One gear, used twice in the robot's camera head: fixed on the pan spindle, and turning with the tilt shaft. That makes 40 a year.

It meshes with a stainless pinion of 18 teeth, module 1.5, 20 degrees, at 43.5 between centres. The pinion's teeth are 10 wide. Spindle and shaft measure 24.98 to 25.00. Each has a flat 11.5 from its axis, about 8 long or more, reached 15 from the gear's toothed end face. Along the axis there is room for 22, and for 70 across.

Rated torque is 4 N m, peak 8. Motion is slow, back and forth, in a sealed and greased housing. The gear must come off for service, and it must not gall against the pinion.

Centres of 43.5 and 18 teeth leave 40 teeth for this gear: 2 × 43.5 / 1.5 - 18. Its pitch circle is 60 and its tip circle 63.

Stainless on stainless tends to gall, so I take phosphor bronze. It is turned, then hobbed. At peak torque the teeth carry 8 / 0.03 = 267 N. Over a face of 10 that bends them with about 46 MPa, well within bronze.

Beside the teeth stands a hub, 40 across and 10 long. It moves the set screw out of the toothed part: an M5 thread in the middle of the hub, 15 from the toothed end, meets the flat. The whole gear is 20 long. A bore of 25.03 slides onto both shafts with little play, and chamfers at its ends help it on.

The part in CadQuery (millimetres):

```python
"""Camera gear."""

from math import acos, cos, degrees, pi, radians, sin, tan
import cadquery as cq

PTZ_MODULE = 1.5
PTZ_WHEEL = 40
PTZ_FACE = 10


def polar(r, angle):
    return r * cos(radians(angle)), r * sin(radians(angle))


def gear_outline(module, teeth, backlash, start=0):
    """The closed outline of involute teeth (20 degrees), the first centred on the angle start."""
    pitch = module * teeth / 2
    base, tip, root = pitch * cos(radians(20)), pitch + module, pitch - 1.25 * module
    involute = lambda r: degrees(tan(a := acos(min(base / r, 1))) - a)
    half = lambda r: degrees((pi * module - 2 * backlash) / 4 / pitch) + involute(pitch) - involute(r)
    middle_r = (base + tip) / 2
    outline = cq.Workplane("XY").moveTo(*polar(root, start - half(base)))
    for k in range(teeth):
        middle = start + 360 * k / teeth
        outline = (
            outline.lineTo(*polar(base, middle - half(base)))
            .threePointArc(polar(middle_r, middle - half(middle_r)), polar(tip, middle - half(tip)))
            .threePointArc(polar(tip, middle), polar(tip, middle + half(tip)))
            .threePointArc(polar(middle_r, middle + half(middle_r)), polar(base, middle + half(base)))
            .lineTo(*polar(root, middle + half(base)))
            .threePointArc(polar(root, middle + 180 / teeth), polar(root, middle + 360 / teeth - half(base)))
        )
    return outline.close()


def spur_gear(teeth, start, bore, hub, screw):
    """Teeth from z = 0, and a hub above them with a set screw toward +x."""
    top = PTZ_FACE + 10
    gear = gear_outline(PTZ_MODULE, teeth, 0.15, start).extrude(PTZ_FACE)
    boss = cq.Workplane("XY", origin=(0, 0, PTZ_FACE)).circle(hub / 2).extrude(10)
    bore_cut = (
        cq.Workplane("XZ")
        .polyline([
            (0, 0),
            (bore / 2 + 0.5, 0),
            (bore / 2, 0.5),
            (bore / 2, top - 0.5),
            (bore / 2 + 0.5, top),
            (0, top),
        ])
        .close()
        .revolve(360, (0, 0, 0), (0, 1, 0))
    )
    screw_cut = cq.Workplane("YZ", origin=(0, 0, PTZ_FACE + 5)).circle(screw / 2).extrude(hub)
    return gear.union(boss).cut(bore_cut).cut(screw_cut)


result = spur_gear(PTZ_WHEEL, 0, 25.03, 40, 5)
```
